Wanted: the shaft that carries a belt's drive into a robot's wrist, to the gears of the tool axis.

- Datum: the wrist's centre. Distances count outward along the shaft.
- Mitre gear: 10 mm bore, back face at 28 mm, 3 x 3 x 10 key, M4 set screw in its hub.
- Rotary seal: for a 17 mm shaft, at 29.3 to 36.3 mm. It keeps grease in the gear case.
- Two ball bearings, 15 x 28 x 7: at 37 to 44 and 66 to 73 mm. The inner rings turn with the shaft.
- Belt pulley: 14 mm bore, from 80.5 to 99 mm, 5 x 5 x 12 key, M4 set screw in its hub.
- Torque: 0.64 N m lasting, 1.9 N m at the peak. Speed up to 5,900 rpm.
- All parts go on from the ends.
- 200 a year.

Every neighbour has a bore of its own, so the shaft is a row of steps that falls away both ways from its thickest part, the 17 mm seal land. Gear and first bearing rest against that land. The step from 15 to 14 mm is all chamfer, from 80 to 80.5 mm, and has no flat face to stop the pulley: that is set at 80.5 mm by measure, and its set screw holds it there.

Strength isn't critical: at the gear's keyseat, taken as a plain 8.2 mm round, 1.9 N m gives 16T/πd³ = 18 MPa. The gear's teeth add bending: at their mean radius of 12.2 mm the same torque is 156 N, which acts 13.8 mm from the keyseat's outer end and gives 32M/πd³ = 40 MPa. Together that's √(40² + 3 × 18²) = 51 MPa, and even normalised C45 yields at over 300. The seal decides the material. At 5,900 rpm its lip would wear a groove in soft steel, so I turn the shaft from hardened and tempered 42CrMo4, then induction-harden and grind the land.

The bearing journal is 15.01 mm, a light press for the turning inner rings. A circlip groove at 73 mm holds the outer bearing. Both keyseats are closed and milled on the same side, in one clamping. The shaft ends at 98 mm, just inside the pulley.

The part in CadQuery (millimetres):

```python
"""Mitre shaft."""

import cadquery as cq

GRIP = 0.02  # comes off the seat of a pressed outer ring: N7; half as much goes on the journal of a pressed inner ring: k5

SMALL_KEY = (3, 3, 10, 1.8)  # DIN 6885, on 10 mm shafts
PULLEY_KEY = (5, 5, 12, 3)  # DIN 6885, on 14 mm shafts
PULLEY_BORE = 14
MITRE_BORE, MITRE_BACK = 10, 28
PULLEY_Y = 80.5
SHAFT_BEARING = (15, 28, 7)
CARTRIDGE_BEARING_Y, CARTRIDGE_END = 37, 73
SHAFT_END, SHAFT_COLLAR, SHAFT_TOP = 14, 17, 98


def keyseat(z, shaft, key):
    """The closed seat in a shaft, open toward x."""
    return cq.Workplane("YZ", origin=(shaft / 2 - key[3], 0, z)).slot2D(key[2], key[0], 90).extrude(key[1])


SHAFT_R = (SHAFT_BEARING[0] + GRIP / 2) / 2
CIRCLIP_D, CIRCLIP_GROOVE, CIRCLIP_GROOVE_W = 15, 14.3, 1.1  # DIN 471

MITRE_SHAFT_INNER = [(MITRE_BORE / 2 - 0.5, SHAFT_END), ((MITRE_BORE - 0.02) / 2, SHAFT_END + 0.5), ((MITRE_BORE - 0.02) / 2, MITRE_BACK),
                     (SHAFT_COLLAR / 2 - 0.7, MITRE_BACK), (SHAFT_COLLAR / 2, MITRE_BACK + 1.5)]
MITRE_SHAFT_OUTER = [(SHAFT_COLLAR / 2, CARTRIDGE_BEARING_Y), (SHAFT_R, CARTRIDGE_BEARING_Y), (SHAFT_R, PULLEY_Y - 0.5), ((PULLEY_BORE - 0.02) / 2, PULLEY_Y),
                     ((PULLEY_BORE - 0.02) / 2, SHAFT_TOP - 0.5), (PULLEY_BORE / 2 - 0.5, SHAFT_TOP)]
MITRE_KEY_Z, PULLEY_KEY_Z = (SHAFT_END + MITRE_BACK) / 2, (PULLEY_Y + SHAFT_TOP) / 2 - 1

ring_groove = (
    cq.Workplane("XY", origin=(0, 0, CARTRIDGE_END))
    .circle(CIRCLIP_D)
    .circle(CIRCLIP_GROOVE / 2)
    .extrude(CIRCLIP_GROOVE_W)
)

shaft = (
    cq.Workplane("XZ")
    .polyline([(0, SHAFT_END)] + MITRE_SHAFT_INNER + MITRE_SHAFT_OUTER + [(0, SHAFT_TOP)])
    .close()
    .revolve(360, (0, 0, 0), (0, 1, 0))
    .cut(ring_groove)
    .cut(keyseat(MITRE_KEY_Z, MITRE_BORE, SMALL_KEY))
    .cut(keyseat(PULLEY_KEY_Z, PULLEY_BORE, PULLEY_KEY))
)

result = shaft
```
